On a drone's mast sits a round receiver for satellite signals with a compass beside it. This part shelters both from above and tells the crew which way the compass faces.

Datum: centre of the circuit board's underside, level with the rim of the base; +y is forward.

- Board: 58 mm across, 1.6 thick. A 25 × 25 × 4 mm aerial lies on its centre and must not be touched.
- Base: rim 66 mm across.
- Three 2.2 mm thread-forming screws come up through base and board at radius 24, one on the +x axis, and reach 6 mm above the datum. They hold base, board and cover together; the base carries the board on a boss round each screw.
- Forward must be obvious at arm's length and by touch.
- Satellite signals pass through it.
- Years of sun, 0 to 40 °C. Yearly need: 2,000.

The cover must let radio through and survive the sun, which rules out metal and plain ABS. Moulded ASA does both.

It is a low dome, 66 mm across and 9.5 high, with a 1.5 mm wall. The ceiling is at 8 mm over the centre and the aerial's top at 5.6, which leaves 2.4 mm of air. The roof falls toward the rim, so over the aerial's corners, 17.7 mm out, the gap is about 1.75 mm, still clear. The crowned top also keeps water from standing on it; its slope of less than 7° won't shed dust, which has to be wiped off.

Forward is shown by a pointer, 3 mm high, that runs out from the rim to about 42 mm from the centre. It is part of the moulding, so it can't rub off like a printed arrow.

Three 4.8 mm bosses hang from the roof and end 1.6 mm above the rim, exactly on the board's upper face, so the screws clamp the board. Their 1.7 mm pilot holes go to 6.8 mm, past the screws' tips, and still leave about 1.6 mm of roof above.

Everything draws straight from a mould parted at the rim.

The model, in build123d:

```python
"""Puck cover."""

import math
from build123d import *

TAPPING_PILOT = 1.7
BOARD_T = 1.6
PUCK_D, PUCK_SPLIT, PUCK_H, PUCK_WALL, POINTER_R = 66, 3.5, 13, 1.5, 42
PUCK_CIRCLE = 24


def turned(x, y, angle):
    c, s = math.cos(math.radians(angle)), math.sin(math.radians(angle))
    return x * c - y * s, x * s + y * c


def ring(radius, count, start=0):
    return [turned(radius, 0, start + 360 * k / count) for k in range(count)]


def circles(places, d, z=0):
    with BuildSketch(Plane.XY.offset(z)) as sketch:
        with Locations(*places):
            Circle(d / 2)
    return sketch.sketch


PUCK_SCREWS = ring(PUCK_CIRCLE, 3)


def dome(wall):
    rim, high = PUCK_D / 2 - wall, PUCK_H - PUCK_SPLIT - wall
    with BuildSketch(Plane.XZ) as section:
        with BuildLine():
            Polyline((0, high), (0, 0), (rim, 0), (rim - 0.4, high - 2))
            TangentArc((0, high), (rim - 0.4, high - 2), tangent=(1, 0))
        make_face()
        fillet(section.vertices().sort_by(Axis.X)[-2], 4.5 - wall)
    return section.sketch


with BuildPart() as cover:
    revolve(dome(0), Axis.Z)
    with BuildSketch() as pointer:  # shows which way the compass faces
        Polygon((-6, PUCK_D / 2 - 3), (6, PUCK_D / 2 - 3), (0, POINTER_R + 1.5), align=None)
        fillet(pointer.vertices().sort_by(Axis.Y)[-1], 1.2)
    extrude(amount=3, taper=3)
    revolve(dome(PUCK_WALL), Axis.Z, mode=Mode.SUBTRACT)
    extrude(circles(PUCK_SCREWS, 4.8, 7.6), BOARD_T - 7.6, taper=1)
    extrude(circles(PUCK_SCREWS, TAPPING_PILOT), 6.8, mode=Mode.SUBTRACT)

result = cover.part
```
